- Sprung contact under a vehicle that takes 2.5 A from a charging dock in the floor.
- It is held by an M5 terminal screw, the datum, on a plastic seat 25 mm above the floor. The seat's groove is 30.4 mm wide, and its neighbour lies at 34 mm pitch.
- The dock's contact is ramped and 16 mm high, and may lie 2 mm off. Contact force wanted: 7 to 12 N.
- The seat is 7 mm thick. A slot through it runs from 78.5 to 98.5 mm behind the screw, with a solid bar behind that.
- Off the dock the contact must stay at least 12 mm above the floor.
- Whatever it runs over, in either direction, must push it up without catching or bending it for good.
- 800 a year.

The leaf is spring and conductor in one, so I make it of phosphor bronze, 0.8 × 30 mm, laser-cut, formed and silver-plated.

It slopes down at 7° to a rounded crest 68 mm from its root, then turns up at 45° through the slot. Both ways of travel thus meet a ramp, and no free end hangs under the floor. The tail ends in a 7 mm hook above the solid bar, which catches it off the dock and keeps the crest 13.5 mm up.

The root is bent 6° further than it sits, so on the dock the crest is held 7 mm above its free place. With I = 30 × 0.8³ / 12 = 1.28 mm⁴, the force is 3 × 110,000 × 1.28 × 7.1 / 68³ = 9.5 N. Pushed flat into its groove, the leaf bends 15.5 mm and reaches about 440 MPa, so the strip must be spring-hard.

CAD program (CadQuery, mm):

```python
"""Shoe leaf. A ramp each way and no free end under the floor: what it runs over pushes it up into the vehicle.

Drawn upside down: the origin lies on the seat, on the terminal screw's axis, and z points down to the floor.
Drawn as it sits on the dock, with 7 degrees at the root: it is formed with 13 degrees there, which gives the contact force.
"""

from math import acos, cos, radians, tan
import cadquery as cq

SHEET = 2
CLEAR = {3: 3.4, 4: 4.5, 5: 5.5, 6: 6.6}  # ISO 273 clearance holes
FLOOR_Z = 22
LEAF_T = 0.8
LEAF_R = 3
LEAF_FOOT = 9
GROOVE_H = 1
SHOE_W = 30
SHOE_ANGLE = 7
DOCK_H = 16
SHOE_RISE = FLOOR_Z + SHEET + GROOVE_H - DOCK_H - LEAF_T + 0.15  # rounding the crest takes 0.15 off
SHOE_CREST = LEAF_FOOT + SHOE_RISE / tan(radians(SHOE_ANGLE))
HOOK_Z, HOOK_L = -11.5, 7  # off the dock, the hook at a shoe's tail lies on the seat's solid bar, and keeps the crest 13.5 mm above the floor


def beside(points, gap):
    """The polyline that runs gap to the left of points."""
    ways = [(cq.Vector(b) - cq.Vector(a)).normalized() for a, b in zip(points, points[1:])]
    lefts = [cq.Vector(-w.y, w.x) for w in ways]
    pairs = zip(lefts[:1] + lefts, lefts + lefts[-1:])
    return [cq.Vector(p) + (a + b) * (gap / (1 + a.dot(b))) for p, (a, b) in zip(points, pairs)]


def rounded_corner(a, b, c, r):
    """Start, middle and end of the arc of radius r that rounds the corner at b."""
    into, out = (b - a).normalized(), (c - b).normalized()
    half = acos(into.dot(out)) / 2
    middle = b + (out - into).normalized() * (r * (1 / cos(half) - 1))
    return b - into * (r * tan(half)), middle, b + out * (r * tan(half))


def folded(plane, points, t, r):
    """Section of folded sheet: one face runs through points, and the metal lies to its left."""
    near, far = [cq.Vector(p) for p in points], beside(points, t)
    section = cq.Workplane(plane).moveTo(near[0].x, near[0].y)
    for side, turn in ((near, far[-1]), (far[::-1], near[0])):
        for a, b, c in zip(side, side[1:], side[2:]):
            outside = (b - a).cross(c - b).z > 0
            start, middle, end = rounded_corner(a, b, c, r + t * outside)
            section = section.lineTo(start.x, start.y).threePointArc((middle.x, middle.y), (end.x, end.y))
        section = section.lineTo(side[-1].x, side[-1].y).lineTo(turn.x, turn.y)
    return section.close()


tail = SHOE_CREST + SHOE_RISE - HOOK_Z  # at 45 degrees
section = [(-8, 0), (LEAF_FOOT, 0), (SHOE_CREST, SHOE_RISE), (tail, HOOK_Z), (tail + HOOK_L, HOOK_Z)]
leaf = folded("XZ", section, LEAF_T, LEAF_R).extrude(SHOE_W / 2, both=True)
leaf = leaf.cut(cq.Workplane("XY").circle(CLEAR[5] / 2).extrude(LEAF_T))

result = leaf
```
